A plastic cover closes the cable chamber in a welding robot's forearm; this part seals the joint to IP54. Coordinates in mm, from the elbow axis, x along the forearm, y up.

- Cover rim: 3 wide, five-sided, corners at (144, 76), (208, 99), (208, 238), (105, 238), (105, 109), each rounded 15
- Gap between rim and milled seat when screwed down: 0.8
- Cover screws, M4: (114, 229), (199, 229), (201, 116), (112, 136)
- A cable saddle stands on the same level: foot 11 wide, from its M4 screw at (119.8, 86.5) to (125.9, 93.8)
- The cover's moulding gate leaves a stub up to 5 across at (208.5, 116)
- Opened for cable service; 400 a year

A flat joint with a fixed gap wants a flat gasket. NBR sheet 1 mm thick, pressed to 0.8 mm, is squeezed by a fifth. It is laser cut, so the odd outline costs no tool.

The band follows the cover's rim at its full 3 mm. That is too narrow to hold a screw hole, so each cover screw gets a pad of 6.5 mm radius with a 4.5 mm hole. The pads hold nothing while the cover is off, as its screws are out then.

The saddle has to sit at the same height as the cover, so a tab of the same sheet lies under its whole foot. The saddle's screw stays in when only the cover comes off, and keeps the gasket on the arm by this tab. The rest is loose, and is laid back in line with the screw holes before the cover goes on.

The gate's stub would hold the joint open. A 7 mm round notch clears it by 1 mm all round. It falls beside a screw pad, where the band is wide enough to lose that much and still leave rubber between notch and screw hole.

The model, in build123d:

```python
"""Cable gasket."""

import math
from collections import namedtuple
from build123d import *

CLEAR = {3: 3.4, 4: 4.5, 5: 5.5, 6: 6.6, 8: 9, 10: 11}


def polar(r, angle, centre=(0, 0)):
    return centre[0] + r * math.cos(math.radians(angle)), centre[1] + r * math.sin(math.radians(angle))


def top(z, x=0, y=0):
    return Plane((x, y, z), (1, 0, 0), (0, 0, 1))


def corners(*points):
    """An outline from corners (x, y, radius), anticlockwise. An outline is a list of circles that a band runs round; hollow ones have a negative radius."""
    out = []
    for a, b, c in zip(points[-1:] + points[:-1], points, points[1:] + points[:1]):
        u, v = (Vector(p[0] - b[0], p[1] - b[1]).normalized() for p in (a, c))
        centre = Vector(*b[:2]) + (u + v) * (b[2] / abs(u.cross(v).Z))
        out.append((centre.X, centre.Y, math.copysign(b[2], v.cross(u).Z)))
    return out


def inset(outline, by):
    return [(x, y, r - by) for x, y, r in outline]


def band(outline):
    """The face inside an outline: arcs and their tangents."""
    if len(outline) == 1:
        return Face(Wire.make_circle(outline[0][2], top(0, *outline[0][:2])))
    pairs = list(zip(outline, outline[1:] + outline[:1]))
    leave = [math.degrees(math.atan2(b[1] - a[1], b[0] - a[0]) - math.acos((a[2] - b[2]) / math.dist(a[:2], b[:2]))) for a, b in pairs]
    edges = []
    for k, (a, b) in enumerate(pairs):
        sweep = (leave[k] - leave[k - 1]) % 360 - 360 * (a[2] < 0)
        edges.append(Edge.make_three_point_arc(*(polar(a[2], leave[k - 1] + sweep * f, a) for f in (0, 0.5, 1))))
        edges.append(Edge.make_line(polar(a[2], leave[k], a), polar(b[2], leave[k], b)))
    return Face(Wire(edges))


GASKET = 1
GASKET_PAD = {3: 4, 4: 6.5, 6: 8.5}
Gasket = namedtuple("Gasket", "outline window screws screw tab", defaults=(None,))
CHAMBER = (105, 208)
CABLE_COVER_WALL = 3
CABLE_COVER = corners((144, 76, 15), (208, 99, 15), (208, 238, 15), (105, 238, 15), (105, 109, 15))
CABLE_COVER_SCREWS = [(114, 229), (199, 229), (201, 116), (112, 136)]
SPOUT_AT = (124, 91.5)
SPOUT_WAY = 50
GATE_AT, GATE_D = (CHAMBER[1] + 0.5, CABLE_COVER_SCREWS[2][1]), 5  # beside a screw, where the gasket is wide enough for a notch that clears the vestige
SADDLE_SCREW = polar(-6.5, SPOUT_WAY, SPOUT_AT)
SADDLE_FOOT = [(*SADDLE_SCREW, 5.5), (*polar(3, SPOUT_WAY, SPOUT_AT), 5.5)]
CABLE_GASKET = Gasket(CABLE_COVER, inset(CABLE_COVER, CABLE_COVER_WALL), [*CABLE_COVER_SCREWS, SADDLE_SCREW], 4, SADDLE_FOOT)


def gasket(g, thickness=GASKET):
    with BuildPart() as p:
        with BuildSketch():
            add(band(g.outline))
            add(band(g.window), mode=Mode.SUBTRACT)
            with Locations(*g.screws):
                Circle(GASKET_PAD[g.screw])
            add(band(g.outline), mode=Mode.INTERSECT)
            if g.tab:
                add(band(g.tab))
            with Locations(*g.screws):
                Circle(CLEAR[g.screw] / 2, mode=Mode.SUBTRACT)
        extrude(amount=thickness)
    return p.part


with BuildPart() as p:
    add(gasket(CABLE_GASKET))
    with Locations(GATE_AT):
        Hole(GATE_D / 2 + 1)

result = p.part
```
